A 250 g display lies face down in its panel while the front of the rover is put together, and has to stay there when the panel is lifted or taken off for service. Two of these hold it, one at each side edge; in the finished rover the corner screws share the work.

Datum is the side edge of the display's circuit board. Outside it, after a 0.2 mm gap, runs a rib of the panel 8.1 mm wide, with its top level with the back of the board. The two fixing points are on the rib, 4.2 mm outside the board's edge and 18 mm apart. The rover's side wall begins 8.5 mm outside the edge. On the board, a socket 3 mm high starts 15.5 mm above the midpoint between the fixings. Each holds about 1.2 N at rest, several times that in a jolt. Four a year.

Since rib and board are level, a flat plate across both is enough: the screws pull it onto the rib, and its inner part keeps the board from lifting.

The plate is 13 x 28 x 2.4 mm. It reaches 5 mm onto the board and stops 0.5 mm short of the side wall. Half its length is 14 mm, which keeps it 1.5 mm clear of the socket. The holes are 2.5 mm, for 2.2 mm tapping screws, and sit 2.7 mm off the plate's middle so that they come over the rib.

I print it in PETG with the bearing face on the bed. That face comes out flat, and the plate bends along its layers, not across them. The corners have a 2 mm radius and the upper edge a small chamfer, since cables pass nearby. The outline is the same end for end, so one piece fits either side of the display.

The part in build123d (millimetres):

```python
"""Display clamp. z = 0 on the face panel's rib; x = 0 on the plate's middle, 1.5 mm outside the board's edge, and x points outward.
The inner 5 mm lie on the display's board. RAIL_X and CLAMP_X are measured from the middle of the display."""

from build123d import *

RAIL_X = 86.7
CLAMP = (13, 28, 2.4)
CLAMP_X = 84
CLAMP_HOLES = 18
CLEARANCE = {2: 2.4, 2.2: 2.5, 2.5: 2.8, 3: 3.4, 4: 4.5}
CLAMP_POINTS = [(RAIL_X - CLAMP_X, side * CLAMP_HOLES / 2) for side in (1, -1)]


def through_holes(places, diameter, depth):
    with Locations(*places):
        Hole(diameter / 2, depth)


def rounded(size, radius, height=0, at=(0, 0)):
    """A rounded rectangle, level at that height."""
    with BuildSketch(Plane.XY.offset(height)) as outline:
        with Locations(at):
            RectangleRounded(*size[:2], radius)
    return outline.sketch


def top_edges(part):
    return part.faces().sort_by(Axis.Z)[-1].outer_wire().edges()


with BuildPart() as clamp:
    extrude(rounded(CLAMP, 2), CLAMP[2])
    chamfer(top_edges(clamp), 0.4)
    through_holes(CLAMP_POINTS, CLEARANCE[2.2], CLAMP[2])

result = clamp.part
```
